On top of a cloth cutter's motor, this housing holds the mains inlet and covers its wiring. Heights are from the motor's axis, lengths from the joint between motor barrel and rear cover. The barrel has a 62 mm radius, with an M4 thread on top 15.5 mm ahead of the joint. A lead hole 8 mm ahead and an earth screw 13 mm ahead lie 10° to either side of the top, and both must be covered. The snap-in C14 inlet needs a 27.5 x 20 mm opening in a 2 mm wall, centred 72 mm up and 15 mm behind the joint. The rear cover has a ledge 38 mm wide and 67 mm up, which already forms the opening's lowest 5 mm. Plugging and unplugging takes about 50 N. Mains leads inside call for a flame-retardant part; 2,000 a year.

Mains wiring and a snap-in inlet suit an insulating moulding, here PA6-GF30 in a V0 grade. Everything opens downwards with 0.5 to 1° of draft, so a plain two-part mould makes it. The inlet notch is open at the bottom as well, and the rear cover's ledge closes it.

The wiring room is 34 mm wide and covers both the lead hole and the earth screw. One pocket on each side keeps the outer walls near 2.5 mm instead of leaving thick lumps that would sink.

A single M4 screw passes through a boss that stands on the barrel, so the clamping force does not bend the roof. Below the body, a skirt 38.4 mm wide reaches down to the barrel just ahead of the ledge. When the plug is pulled, the skirt meets the rear cover after 0.3 mm and relieves the screw.

The part in CadQuery (millimetres):

```python
"""Terminal block. y runs to the rear and z up; the motor's axis lies at z = 353, the joint between barrel and rear cover at y = 96."""

import cadquery as cq

SIDES = (1, -1)
AXIS_Z = 353
MOTOR_R = 62
BAND_Y = (38, 96)
BLOCK_W, BLOCK_Y, BLOCK_Z, BLOCK_SCREW_Y, BLOCK_SEAM = 52, (75, 111), (420, 437), 80.5, 97
INLET_Z, INLET_W, INLET_H = 425, 27.5, 20  # cut-out of an IEC 60320 C14 inlet


def level(z):
    return cq.Workplane("XY", origin=(0, 0, z))


def oblong(x0, x1, y0, y1, r):
    return (
        cq.Sketch()
        .push([((x0 + x1) / 2, (y0 + y1) / 2)])
        .rect(abs(x1 - x0), y1 - y0)
        .reset()
        .vertices()
        .fillet(r)
    )


def block_room():
    """The wiring room, the notch in the 2 mm wall that the inlet snaps into, and two pockets that keep the walls even."""
    low, high = AXIS_Z + 55, INLET_Z + INLET_H / 2
    room = level(low).placeSketch(oblong(-17, 17, BLOCK_Y[0] + 2.5, BLOCK_Y[1] - 1.7, 1)).extrude(high - low, taper=1)
    post = level(BLOCK_Z[1]).center(0, BLOCK_SCREW_Y - 0.5).circle(9.6 / 2).extrude(low - BLOCK_Z[1], taper=1)
    notch = level(BLOCK_Z[0]).center(0, BLOCK_Y[1] - 1).rect(INLET_W + 0.2, 8).extrude(high - BLOCK_Z[0], taper=1)
    room = room.cut(post).union(notch)
    for s in SIDES:
        pocket = oblong(s * 19.5, s * 23.6, BLOCK_Y[0] + 2.5, BLOCK_Y[1] - 2.5, 1)
        room = room.union(level(BLOCK_Z[0]).placeSketch(pocket).extrude(high - BLOCK_Z[0], taper=1))
    screw = level(low).center(0, BLOCK_SCREW_Y).circle(4.9 / 2).extrude(BLOCK_Z[1] - low, taper=0.5)
    return room.union(screw)


block = (
    level(BLOCK_Z[0])
    .placeSketch(oblong(-BLOCK_W / 2, BLOCK_W / 2, *BLOCK_Y, 1.5))
    .extrude(BLOCK_Z[1] - BLOCK_Z[0], taper=1)
    .faces(">Z")
    .edges()
    .fillet(0.8)
)
tongue = level(BLOCK_Z[0]).placeSketch(oblong(-19.2, 19.2, BLOCK_Y[0] + 0.3, BAND_Y[1] - 0.3, 0.8)).extrude(-10, taper=1)
motor = cq.Workplane("XZ", origin=(0, 100, 0)).center(0, AXIS_Z).circle(MOTOR_R).extrude(30)
block = block.union(tongue).cut(motor)

for s in SIDES:  # seam
    seam = (
        level(BLOCK_Z[1])
        .center(s * (1.5 * BLOCK_W - 0.7) / 2, BLOCK_SEAM)
        .rect(BLOCK_W / 2 + 0.7, 1.2)
        .extrude(BLOCK_Z[0] - BLOCK_Z[1], taper=1)
    )
    block = block.cut(seam)

result = block.cut(block_room())
```
